A control cabinet's door must shut out cardboard dust. This part is fixed to the back of the door and presses on a soft gasket in the frame. Measure across from the hinge axis, up from the door's lower edge, and inward from the inner face of the door's skin.

1. Gasket: a 9 mm wide loop whose outer edge runs from 21 to 355 mm across and from 15 to 574 mm up. It is 6 mm thick, stands on a face 32 mm inward, and is to be squeezed by 30%.
2. Catch: a 40 N magnet, 318 to 336 mm across and 299 to 309 mm up, must meet the part as the gasket reaches its squeeze.
3. A fan, 123 mm square, passes through the door at 183 across and 195 up, and reaches 50 mm inward.
4. The door's returns leave room up to 368 mm across, and from 2 to 587 mm up.
5. The door must lift off the gasket, not drag along it.

120 a year.

Squeezing 6 mm of gasket to 4.2 puts the pressing face 32 - 4.2 = 27.8 mm from the door's skin. A shallow tray of that depth does it: 2 mm DC01, laser-cut, with four flanges bent back to the skin and welded there. The steel also gives the magnet something to hold.

The tray is 348 x 573 mm and clears the door's returns by 6 mm. Its near edge is 14 mm beyond the hinge axis, so every part of the gasket is on the opening side and the door lifts off it.

The face is a frame 46 mm wide. The gasket runs 7 to 16 mm from its edge, past the bend's radius and on flat sheet. The magnet lands 26 to 44 mm in, which sets the width. The window left inside, 256 x 481 mm, clears the fan.

The flanges meet on their inner edges, and the corners are welded in the vee. The vee alone would stop 4 mm short of the face: each corner would keep an open relief about 3 mm wide, outside the gasket, and dust could pass through it into the tray and on through the window. So at all four corners the weld ends in a 6 mm spot that fills the relief. The spot stays 0.5 mm below the face and ends 6.5 mm from the tray's edges, short of the gasket. Sealant closes the seam along the skin wherever the flanges' weld is not continuous.

The frame that carries the gasket is folded in the same way, and its corner reliefs, also about 3 mm wide, lead from outside the gasket into the cabinet. Its designer is asked to weld them shut too.

The part in build123d (millimetres):

```python
"""Door pan, drawn where it stands in the cell: x runs across, z up and y inward.
The hinge axis is at x = -755, the door's lower edge at z = 177, and the inner face of the door's skin at y = -238."""

import math
from functools import cache
from build123d import *

SHEET = 2
CELL_Y = 240
FRAME_Y = CELL_Y - SHEET
DOOR_X0 = -770
DOOR_X1 = -385
DOOR_Z0 = 177
DOOR_Z1 = 766
PIVOT = (DOOR_X0 + 15, -CELL_Y + 13)
REBATE_Y = 36 - CELL_Y
PAN_X = (PIVOT[0] + 14, DOOR_X1 - 8)
PAN_Z = (DOOR_Z0 + 8, DOOR_Z1 - 8)
GASKET_H = 6
PAN_Y = REBATE_Y - SHEET - 0.7 * GASKET_H
PAN_IN = 46
SPOT_D, SPOT_IN = 6, 3.5  # the spot of weld that fills each corner's relief, and how far its centre lies inside the tray's outer faces
ADD, CUT = Mode.ADD, Mode.SUBTRACT
AXES = {"x": Vector(1, 0, 0), "y": Vector(0, 1, 0), "z": Vector(0, 0, 1)}
SIDE = Plane.XZ  # seen from outside the door: x, z, and -y toward the viewer


def spot(axis, at, level):
    return Vector(*{"x": (level, *at), "y": (at[0], level, at[1]), "z": (*at, level)}[axis])


def across(axis, level, at=(0, 0), way=1):
    """The plane square to an axis; its x is the first of the two other axes."""
    return Plane(spot(axis, at, level), x_dir=AXES["y" if axis == "x" else "x"], z_dir=AXES[axis] * way)


def prism(axis, outline, start, end, mode=ADD):
    """An outline, drawn on the two other axes, extruded along an axis."""
    plane = SIDE.offset(-start) if axis == "y" else across(axis, start)
    add([Solid.extrude(face.moved(plane.location), AXES[axis] * (end - start)) for face in outline.faces()], mode=mode)


def hull(circles, grow=0.0):
    """The face wrapped round circles (u, v, r), given anticlockwise."""
    circles = [(Vector(u, v), r + grow) for u, v, r in circles]
    ways = [math.atan2((q - p).Y, (q - p).X) - math.acos((r - s) / (q - p).length) for (p, r), (q, s) in zip(circles, circles[1:] + circles[:1])]
    edges = []
    for k, (p, r) in enumerate(circles):
        (q, s), start, sweep = circles[(k + 1) % len(circles)], ways[k - 1], (ways[k] - ways[k - 1]) % math.tau
        out = [Vector(math.cos(start + f * sweep), math.sin(start + f * sweep)) for f in (0, 0.5, 1)]
        edges += [Edge.make_three_point_arc(*(p + v * r for v in out)), Edge.make_line(p + out[2] * r, q + out[2] * s)]
    return Face(Wire(edges))


def rounded_rectangle(x, y, r):
    return hull([(x[0] + r, y[0] + r, r), (x[1] - r, y[0] + r, r), (x[1] - r, y[1] - r, r), (x[0] + r, y[1] - r, r)])


def leaf(plane, outline, t):
    """A flat of sheet on a plane."""
    add(Solid.extrude(Face(Wire.make_polygon([plane.from_local_coords((*p, 0)) for p in outline])), plane.z_dir * t))


def setback(t, angle=90):
    """From a bend's outside corner to where its radius, one thickness inside, begins."""
    return 2 * t * math.tan(math.radians(angle / 2))


def fold(plane, a, b, angle, t, length=0, ends=(0, 0)):
    """Bends the sheet up from its edge a to b, which has the sheet on its right, and adds a flange. Gives the flange's plane: x along the bend, y outward."""
    start, end = (plane.from_local_coords((*p, 0)) for p in (a, b))
    hinge = Axis(start + plane.z_dir * 2 * t, end - start)
    add(Solid.revolve(Face(Wire.make_polygon([start, end, end + plane.z_dir * t, start + plane.z_dir * t])), angle, hinge))
    normal = plane.z_dir.rotate(Axis((0, 0, 0), hinge.direction), angle)
    flange, width = Plane(hinge.position - normal * 2 * t, x_dir=hinge.direction, z_dir=normal), (end - start).length
    if length:
        leaf(flange, [(0, 0), (width, 0), (width + ends[1], length), (-ends[0], length)], t)
    return flange


def door_window(inset):
    return rounded_rectangle(*[(a + inset, b - inset) for a, b in (PAN_X, PAN_Z)], max(24 - inset, 6))


def tray(x, z, y, inset):
    """A frame of sheet with its pressing face at y, and four flanges that reach the inner face of the door's skin; they meet on their inner edges and are welded in the vee.
    Sealant closes the seam along the skin between the welds. Of the welds, only the spots in the corners' reliefs are drawn."""
    plane, back, relief = SIDE.offset(-y), setback(SHEET), 1.5
    (x0, x1), (z0, z1) = [(a + back, b - back) for a, b in (x, z)]
    corners, ear, depth = [Vector(p) for p in ((x0, z0), (x0, z1), (x1, z1), (x1, z0))], relief + SHEET - 0.1, y + FRAME_Y - back
    leaf(plane, [(p.X, p.Y) for p in corners], SHEET)
    for a, b in zip(corners, corners[1:] + corners[:1]):
        step, width = (b - a).normalized() * relief, (b - a).length - 2 * relief
        flange = fold(plane, tuple(a + step)[:2], tuple(b - step)[:2], 90, SHEET)
        leaf(flange, [(-ear, 0), (width + ear, 0), (width + ear, depth), (-ear, depth)], SHEET)
    prism("y", door_window(inset), y, y - SHEET, CUT)
    spots = [(u, y - SPOT_IN, v) for u in (x[0] + SPOT_IN, x[1] - SPOT_IN) for v in (z[0] + SPOT_IN, z[1] - SPOT_IN)]
    add([Solid.make_sphere(SPOT_D / 2, Plane(p), angle1=-90) for p in spots])


@cache
def make_door_pan():
    with BuildPart() as pan:
        tray(PAN_X, PAN_Z, PAN_Y, PAN_IN)
    return pan.part


result = make_door_pan()
```
